In a small indoor robot, an anti-roll bar links two sprung wheel carriers. This part joins one end of the bar to a carrier. 6,000 are needed a year.

- Datum: the bar's axis where it meets the carrier's flat, upright aluminium face, at ride height.
- The bar is a zinc-plated 10 mm rod, square to the face. It ends 0.5 mm short of it and is straight for 20 mm.
- The bar swings about an axis 95 mm to the side, level with the datum. The carrier moves 19 mm down and 16 mm up.
- The face ends 8 mm below the datum. It has two M4 threads, 9 mm deep, 15 mm to either side of the datum.
- Flush M5 screw heads, 11.2 mm across, lie 26 mm to either side and 1 mm up; they stay accessible. A cable bush begins 10.5 mm above the datum.
- Load: 165 N up or down, without rattle or grease.

The bar's end moves on an arc while the carrier moves straight. At 19 mm the difference is 95 − √(95² − 19²) = 1.9 mm, so a round hole would jam. The part is a slot, 15 mm long and 10.2 mm wide, which lets the rod slide 2.4 mm either way and leaves only 0.2 mm of play up and down.

Acetal slides dry on plated steel. The slot's flank is flat, so the rod bears on it along a line, 8.4 mm long between the chamfers. With 3,200 N/mm² for acetal's stiffness in such a contact, the peak pressure is √(165 × 3,200 / (π × 8.4 × 5)) = 63 N/mm², on a strip about 0.4 mm wide. Acetal yields at about 65 N/mm² in tension, and under a line contact only at about 1.7 times that, 110 N/mm², so the flank carries the load. But the pressure isn't low for dry sliding: the flank will wear and the play will grow. How fast must be tried on plated rod before the mould is made.

It is injection moulded, and the mould opens along the rod's axis. A 3 mm wall runs round the slot and stands 10 mm high with 1° of draft on the outside. The flange is also 3 mm thick and takes the two screws. At 40 mm long it stops 0.4 mm short of the M5 heads, and at 17.2 mm wide it stays below the cable bush. Its lower edge hangs 0.6 mm over the face's, which does no harm. A 0.6 mm chamfer at the slot's mouth leads the rod in.

The model, in CadQuery:

```python
"""Bar shoe. The bar's tip slides in its slot as the carrier rises and falls.

The origin is the datum, but the part lies on its flange: z runs along the bar, away from the carrier, and y is upright.
"""

import cadquery as cq

DRAFT = 1
BAR_D = 10
SHOE_L, SHOE_H, SHOE_WALL, SHOE_SLOT, SHOE_SCREWS = 40, 10, 3, (15, BAR_D + 0.2), [(-15, 0), (15, 0)]

length, width = (size + 2 * SHOE_WALL for size in SHOE_SLOT)
shoe = (
    cq.Workplane("XY")
    .rect(SHOE_L, width + 1)
    .extrude(SHOE_WALL)
    .edges("|Z")
    .fillet(4)
    .faces(">Z")
    .workplane(origin=(0, 0, 0))
    .pushPoints(SHOE_SCREWS)
    .hole(4.5)
)
shoe = shoe.union(cq.Workplane("XY").slot2D(length, width).extrude(SHOE_H, taper=DRAFT))
shoe = shoe.cut(cq.Workplane("XY").slot2D(*SHOE_SLOT).extrude(SHOE_H))
shoe = shoe.newObject(shoe.faces(">Z").val().innerWires()).edges().chamfer(0.6)

result = shoe
```
